A small motor drives a servo's gear train through this pinion. All heights are from the motor's front face, in mm.

- Motor shaft: 1.5 across, ending at 3.9. The motor's pilot, 5 across, stands up to 1.0 and must not be touched.
- Driven wheel: module 0.3, 50 teeth, shift -0.4, 20°, hard-anodised aluminium; centre distance 9; face from 2.25 to 3.15.
- The pinion is on the shaft before the motor is fitted, and enters a bore 4.5 across that is closed at 4.2.
- Up to 20 mN m, 27,500 rpm, both directions, greased.
- It must stay on the shaft without a key or a flat.
- 5,000 a year.

At 20 mN m the teeth see 20 / 1.5 = 13 N. Brass is strong enough for that, cuts cleanly at this size and needs no hardening. The pinion is turned from C360 bar, reamed and hobbed.

The 9 mm centres at module 0.3 give it 10 teeth. So few would be undercut, so they are shifted by +0.4. That also raises the root to 2.49 mm and leaves 0.5 mm of brass round the shaft. The tips, 3.84 mm across, pass the 4.5 mm bore.

A plain press fit holds it, with 0.02 mm of interference. Over some 2.1 mm of grip and at a friction of 0.12, 20 mN m needs about 22 MPa of pressure. For that grip the pinion is 2.4 mm long, much more than the wheel's face. It sits flush with the shaft's end and 0.5 mm clear of the pilot.

The model, in build123d:

```python
"""Motor pinion. z = 0 is its lower end, 1.5 above the motor's front face."""

from math import acos, cos, pi, radians, sin, tan
from typing import NamedTuple
from build123d import *

LEAD_IN = 0.2


class Teeth(NamedTuple):
    module: float
    count: int
    shift: float
    backlash: float
    angle: float = 20

    @property
    def pitch_d(self):
        return self.module * self.count

    @property
    def tip_d(self):
        return self.pitch_d + 2 * self.module * (1 + self.shift)

    @property
    def root_d(self):
        return self.tip_d - 4.5 * self.module


MOTOR_PINION = Teeth(0.3, 10, 0.4, 0.015)
PRESS = 0.02
MOTOR_PINION_FACE = 2.4
BORE_EDGE = 0.15
MOTOR_SHAFT = (1.5, 3.9)


def turned(*outline):
    """A half section in the XZ plane, from (diameter, height) corners."""
    with BuildSketch(Plane.XZ) as half:
        with BuildLine():
            Polyline([(d / 2, z) for d, z in outline], close=True)
        make_face()
    return half.sketch


def toothed(teeth, tip_d=None, thinner=0.0):
    """An involute gear's outline, out to tip_d; the first tooth points along +x."""
    angle, pitch = radians(teeth.angle), 2 * pi / teeth.count
    base, root, tip = teeth.pitch_d / 2 * cos(angle), teeth.root_d / 2, (tip_d or teeth.tip_d) / 2
    thick = teeth.module * (pi / 2 + 2 * teeth.shift * tan(angle)) - teeth.backlash - thinner
    foot = root + 0.3 * teeth.module  # where the round root meets the flank
    radii = [foot + (tip - foot) * k / 5 for k in range(6)]

    def polar(r, turn):
        return r * cos(turn), r * sin(turn)

    def flank(r, tooth, side):
        roll = acos(min(base / r, 1))
        return polar(r, tooth * pitch + side * (thick / teeth.pitch_d + tan(angle) - angle - tan(roll) + roll))

    edges = []
    for k in range(teeth.count):
        edges += [Edge.make_spline([flank(r, k, side) for r in radii]) for side in (-1, 1)]
        edges.append(Edge.make_three_point_arc(flank(tip, k, -1), polar(tip, k * pitch), flank(tip, k, 1)))
        edges.append(Edge.make_three_point_arc(flank(foot, k, 1), polar(root, (k + 0.5) * pitch), flank(foot, k + 1, -1)))
    return Face(Wire(edges))


class Pinion(NamedTuple):
    teeth: Teeth
    bore: float
    length: float
    stub: float = 0
    stub_length: float = 0
    neck: float = 0
    neck_length: float = 0


MOTOR_BLANK = Pinion(MOTOR_PINION, MOTOR_SHAFT[0] - PRESS, MOTOR_PINION_FACE)
blank = MOTOR_BLANK

outside, neck_foot = blank.teeth.tip_d + 1, blank.length - blank.neck_length
with BuildPart() as part:
    extrude(toothed(blank.teeth), blank.length, dir=(0, 0, 1))
    if blank.stub:
        revolve(turned((blank.stub - 2 * LEAD_IN, 0), (outside, 0), (outside, blank.stub_length), (blank.stub, blank.stub_length), (blank.stub, LEAD_IN)), Axis.Z, mode=Mode.SUBTRACT)
    if blank.neck:
        revolve(turned((blank.neck, neck_foot), (outside, neck_foot), (outside, blank.length), (blank.neck, blank.length)), Axis.Z, mode=Mode.SUBTRACT)
    Hole(blank.bore / 2)
    chamfer(part.edges().filter_by(GeomType.CIRCLE).filter_by(lambda e: abs(e.radius - blank.bore / 2) < 1e-3), BORE_EDGE)

result = part.part
```
